Each shoulder of a toy robot wears a hollow armour in two halves, closed round the arm and turning with it. This half should serve as the front on the left and, turned half round, as the back on the right: 200,000 a year. In mm from the robot's middle (x), the halves' seam (y) and the floor (z), the torso's flat side is at x 34.5 and the shoulder's axis at z 162. The arm's key, 14 high and 6.6 deep on each side of the seam, runs from x 34.7 to 37; just outside it, at x 36.9, the arm has a disc 17.2 across. Inside the armour the upper arm is up to 26 thick and leaves downward. The other half brings a dowel, 1.85 x 2.5, at x 40.5, z 175; a cap over the seam brings a 2.3 peg, upright at x 50. The child turns the arm by this armour, against an estimated 40 to 80 mN m.

The armour must turn with the arm, stay on it and never rub on the torso. I mould the half in white ABS, with a wall of 1.7 mm.

Its flat root starts at x 34.8, 0.3 mm off the torso. A slot there, 14.2 mm high and 6.7 mm deep, takes the key with 0.1 mm all round, so flat faces can take the turning load instead of the seam's cement. The root wall ends at x 36.5, just inboard of the arm's disc, which stops the armour from being pulled off outward. Nothing in its shape stops it inward, though: left loose, it would slide along the key and rub on the torso after 0.3 mm. So I have it cemented to the disc, which is ABS too: the disc gets a drop of cement before the halves are closed, and the root wall is held out against it until that sets. The wall leans outward by its draft of 1° and meets the disc's rim first, so this takes the armour a good 0.2 mm outward. Its root then stands just over 0.5 mm off the torso, and still just over 0.3 mm when the arm is pushed in until its key touches the torso. Having no play, this cement also takes the turning load before the key does. With the drop in front of the key, where disc and root wall overlap by 14 mm² some 7.5 mm from the axis, 80 mN m makes 11 N or 0.8 MPa, and cemented ABS bears several. Should it crack, the key still turns the armour, but nothing keeps it off the torso any more.

A slanting mouth below lets the arm out. The dowel's socket is a 4 mm post with a 2 mm hole. Half of a 2.5 mm hole on the seam takes the cap's peg. Key slot and cap hole are centred on the seam, so the piece fits both shoulders and saves a mould.

The model, in CadQuery:

```python
"""Armour A. Front of the left shoulder, back of the right."""

import math
import cadquery as cq

WALL = 1.5
DRAFT, SHELL_DRAFT, PIN_DRAFT = 1, 1.5, 0.8
LINE_DEPTH = 0.4
PEG_HOLE = 2.5
DOWEL_HOLE, CORE_DRAFT = 2, 0.55  # dowels between cemented halves; core pins
FAR = 60
SHOULDER_X = 34.5
SHOULDER_Z = 162
ARMOUR_X = SHOULDER_X + 0.3  # the root, before it is held out 0.2 against the arm's disc and cemented there
ARMOUR_START, ARMOUR_END = (1.2, "flat"), (14, "dome")
ARMOUR = ((ARMOUR_X, 179, ARMOUR_X, 144, 19.3, 2.4), (45, 181.6, 45, 142, 20.3, 2.4), (53, 181.8, 53, 140, 19.8, 2.4),
          (72.3, 180.3, 72.3, 139, 18.3, 2.3))  # x, z, x, z, height, fullness
ARMOUR_MOUTH = ((40.5, 135), (42, 143), (47.5, 156), (54, 169, 2), (62, 163.3, 20), (74, 157.5), (85, 155), (85, 135))
ARMOUR_SKIRT = ((52, 177.5), (63.3, 170.6), (74, 164.5), (80, 150), (60, 136), (38.9, 136), (40.2, 143.5), (45.7, 156.7), (51.3, 168.3))  # it runs on as a rim round the mouth
ARMOUR_PANEL = ((36.4, 169), (43.6, 169), (45.2, 166), (37.6, 157.8), (36.4, 157.8))
ARMOUR_DOWEL, ARM_KEY = (40.5, 175), (7, 6.6)
CAP_EDGE = ((30, 170.3), (44, 171.3), (45.2, 169.6), (57, 173.8), (62, 177.5), (63.5, 192))
CAP_PEG = (50, 0)
FRONT = cq.Plane.named("XZ")


def lean(degrees):
    return math.tan(math.radians(degrees))


def running(steps):
    """The running total of the steps, from 0."""
    ends = [0]
    for step in steps:
        ends.append(ends[-1] + step)
    return ends


def span(ends, s):
    """The index of the step that s falls in."""
    return min(sum(e <= s for e in ends), len(ends) - 1) - 1


def arch(row, slope, skew):
    """Half a section as a spline: it stands on the parting, and leans in by the draft."""
    u0, v0, u1, v1, high, n = row
    half = math.hypot(u1 - u0, v1 - v0) / 2
    across = cq.Vector(u1 - u0, v1 - v0).normalized()
    up, tip = cq.Vector(-across.y * skew, across.x * skew, 1), min(slope * high, 0.6 * half)
    fine = []
    for k in range(241):
        c = math.cos(k * math.pi / 240)
        r = math.sin(k * math.pi / 240) ** (2 / n) if 0 < k < 240 else 0
        fine.append(((half - tip * r) * math.copysign(abs(c) ** (2 / n), c), high * r))
    run = running(map(math.dist, fine, fine[1:]))
    flat = [fine[0]]
    for k in range(1, 16):
        s = run[-1] * k / 16
        i = span(run, s)
        t = (s - run[i]) / (run[i + 1] - run[i])
        flat.append(tuple(p + (q - p) * t for p, q in zip(fine[i], fine[i + 1])))
    flat.append(fine[-1])
    middle = cq.Vector((u0 + u1) / 2, (v0 + v1) / 2, 0)
    ways = [(up * (high * way) - across * tip).normalized() * (run[-1] / 16) for way in (1, -1)]
    points = [middle + across * s + up * h for s, h in flat]
    return cq.Edge.makeSpline(points, tangents=ways, parameters=[float(k) for k in range(17)], scale=False)


def closing(row, depth, how):
    """Rows that close an end over depth: as a "dome", or "flat" with an edge of that radius."""
    u0, v0, u1, v1, high, n = row
    half = math.hypot(u1 - u0, v1 - v0) / 2
    du, dv, out = (u1 - u0) / half / 2, (v1 - v0) / half / 2, []
    for f in (0.1, 0.25, 0.4, 0.55, 0.7, 0.85, 0.95, 1) if how != "flat" else (0.3, 0.7, 1):
        on = depth * (1 - math.sqrt(1 - f * f))
        a, h = (s * f if how != "flat" else s - abs(depth) * (1 - f) for s in (half, high))
        u, v = (u0 + u1) / 2 - dv * on, (v0 + v1) / 2 + du * on
        out.append((u - du * a, v - dv * a, u + du * a, v + dv * a, h, n))
    return out


def even(rows, count):
    """Rows at even steps, on curves through the given ones that never overshoot."""
    steps = [max(math.dist(a[:2], b[:2]), math.dist(a[2:4], b[2:4]), math.hypot(b[1] - a[1], b[4] - a[4])) for a, b in zip(rows, rows[1:])]
    rates = [[(q - p) / h for p, q in zip(a, b)] for a, b, h in zip(rows, rows[1:], steps)]
    slopes = [rates[0], *([2 * p * q / (p + q) if p * q > 0 else 0 for p, q in zip(a, b)] for a, b in zip(rates, rates[1:])), rates[-1]]
    ends, out = running(steps), []
    for i in range(count):
        s = ends[-1] * i / (count - 1)
        k = span(ends, s)
        t, h = (s - ends[k]) / steps[k], steps[k]
        out.append([(1 + 2 * t) * (1 - t) ** 2 * a + t * (1 - t) ** 2 * h * p + t * t * (3 - 2 * t) * b + t * t * (t - 1) * h * q
                    for a, b, p, q in zip(rows[k], rows[k + 1], slopes[k], slopes[k + 1])])
    return out


def body(inset=0.0):
    """A smooth solid over the parting through the armour's rows, less inset all round."""
    laid = []
    for k, r in enumerate(ARMOUR):
        a, b = ARMOUR[max(k - 1, 0)], ARMOUR[min(k + 1, len(ARMOUR) - 1)]
        across = cq.Vector(r[2] - r[0], r[3] - r[1]).normalized()
        runs = [cq.Vector(b[i] - a[i], b[i + 1] - a[i + 1]) for i in (0, 2)]
        p, q = (across * (inset / abs(across.cross(t.normalized()).z)) for t in runs)
        step = abs(across.cross(runs[0] + runs[1]).z) / 2
        shift = cq.Vector(-across.y, across.x) * (inset * ((k == 0) - (k == len(ARMOUR) - 1)))
        laid.append((r[0] + p.x + shift.x, r[1] + p.y + shift.y, r[2] - q.x + shift.x, r[3] - q.y + shift.y,
                     r[4] - inset * math.hypot(1, (b[4] - a[4]) / step), r[5]))
    first = closing(laid[0], max(ARMOUR_START[0] - inset, 0.5), ARMOUR_START[1])
    last = closing(laid[-1], -max(ARMOUR_END[0] - inset, 0.5), ARMOUR_END[1])[::-1]
    rows, sections = even(first + laid[1:-1] + last, 4 * len(ARMOUR) + 10), []
    for k, r in enumerate(rows):
        a, b = rows[max(k - 1, 0)], rows[min(k + 1, len(rows) - 1)]
        step = max(math.hypot(b[0] + b[2] - a[0] - a[2], b[1] + b[3] - a[1] - a[3]) / 2, 0.01)
        slope = lean(SHELL_DRAFT) * min(max(math.dist(a[:2], b[:2]), math.dist(a[2:4], b[2:4])) / step, 4)
        skew = lean(DRAFT) * (1 - 2 * k / (len(rows) - 1))
        sections.append(cq.Wire.assembleEdges([arch(r, slope, skew)]))
    skin = cq.Workplane(obj=cq.Solid.makeLoft(sections)).faces("%BSPLINE").val()
    rails, bows = [], []
    for e in skin.Edges():
        (rails if abs(e.positionAt(0.5).z) < 1e-3 else bows).append(e)
    chords = [cq.Edge.makeLine(e.startPoint(), e.endPoint()) for e in bows]
    loops = [rails + chords, *([e, c] for e, c in zip(bows, chords))]
    faces = [skin, *(cq.Face.makeFromWires(cq.Wire.assembleEdges(loop)) for loop in loops)]
    solid = cq.Solid.makeSolid(cq.Shell.makeShell(faces)).fix()
    return cq.Workplane(obj=solid.moved(FRONT.location))


def outline(points, grow=0.0):
    """A closed wire through (u, v) or (u, v, corner radius), grown all round."""
    at = [cq.Vector(*p[:2]) for p in points]
    turn = math.copysign(1, sum(a.cross(b).z for a, b in zip(at, at[1:] + at[:1])))
    corners = []
    for k, p in enumerate(at):
        a, b = (p - at[k - 1]).normalized(), (at[(k + 1) % len(at)] - p).normalized()
        p = p + cq.Vector((a + b).y, -(a + b).x) * (turn * grow / (1 + a.dot(b)))
        if len(points[k]) > 2:
            half = a.getAngle(b) / 2
            r = max(points[k][2] + grow * turn * math.copysign(1, a.cross(b).z), 0.1)
            corners.append((p - a * (r * math.tan(half)), p + (b - a).normalized() * (r * (1 / math.cos(half) - 1)), p + b * (r * math.tan(half))))
        else:
            corners.append((p,))
    edges = []
    for c, d in zip(corners, corners[1:] + corners[:1]):
        if len(c) > 1:
            edges.append(cq.Edge.makeThreePointArc(*c))
        edges.append(cq.Edge.makeLine(c[-1], d[0]))
    return cq.Wire.assembleEdges(edges)


def prism(points, root, tip, draft=DRAFT, grow=0.0, true_at=0.0):
    """An outline drawn from root to tip, narrowing by the draft; it has its sizes at true_at."""
    wires = [outline(points, grow - lean(draft) * (level - true_at)).moved(cq.Location((0, 0, level))) for level in (root, tip)]
    return cq.Workplane(obj=cq.Solid.makeLoft(wires, True).moved(FRONT.location))


def dowel_post():
    """The socket of a dowel."""
    place, out = cq.Vector(ARMOUR_DOWEL[0], 0, ARMOUR_DOWEL[1]), cq.Vector(0, -1, 0)
    post = cq.Solid.makeCone(2, 2 + lean(PIN_DRAFT) * FAR, FAR, place, out)
    bore = cq.Solid.makeCone(DOWEL_HOLE / 2, DOWEL_HOLE / 2 - lean(CORE_DRAFT) * FAR, FAR, place, out)
    return cq.Workplane(obj=post).cut(cq.Workplane(obj=bore))


def relief(points, height):
    """A raised panel that is rooted in the shell's wall."""
    return body(-height).intersect(prism(points, -1, FAR, true_at=15)).cut(body(0.7))


def arm_key(grow):
    x0, x1 = ARMOUR_X - 1, ARMOUR_X + 3
    z0, z1 = SHOULDER_Z - ARM_KEY[0] - grow, SHOULDER_Z + ARM_KEY[0] + grow
    return prism(((x0, z0), (x1, z0), (x1, z1), (x0, z1)), 0, ARM_KEY[1] + grow)


cap_room = prism((*CAP_EDGE, (30, 192)), -FAR, FAR, 0, 0.15)
armour_mouth = prism(ARMOUR_MOUTH, -1, FAR, true_at=15)
cap_peg_hole = cq.Workplane("XY", origin=(*CAP_PEG, 178)).circle(PEG_HOLE / 2).extrude(6)
panel = prism(ARMOUR_PANEL, -1, FAR, 0).cut(body(LINE_DEPTH))

result = (
    body()
    .union(relief(ARMOUR_SKIRT, 0.6).cut(cap_room))
    .cut(body(WALL + 0.2).cut(dowel_post()))
    .cut(armour_mouth)
    .cut(arm_key(0.1))
    .cut(cap_peg_hole)
    .cut(panel)
)
```
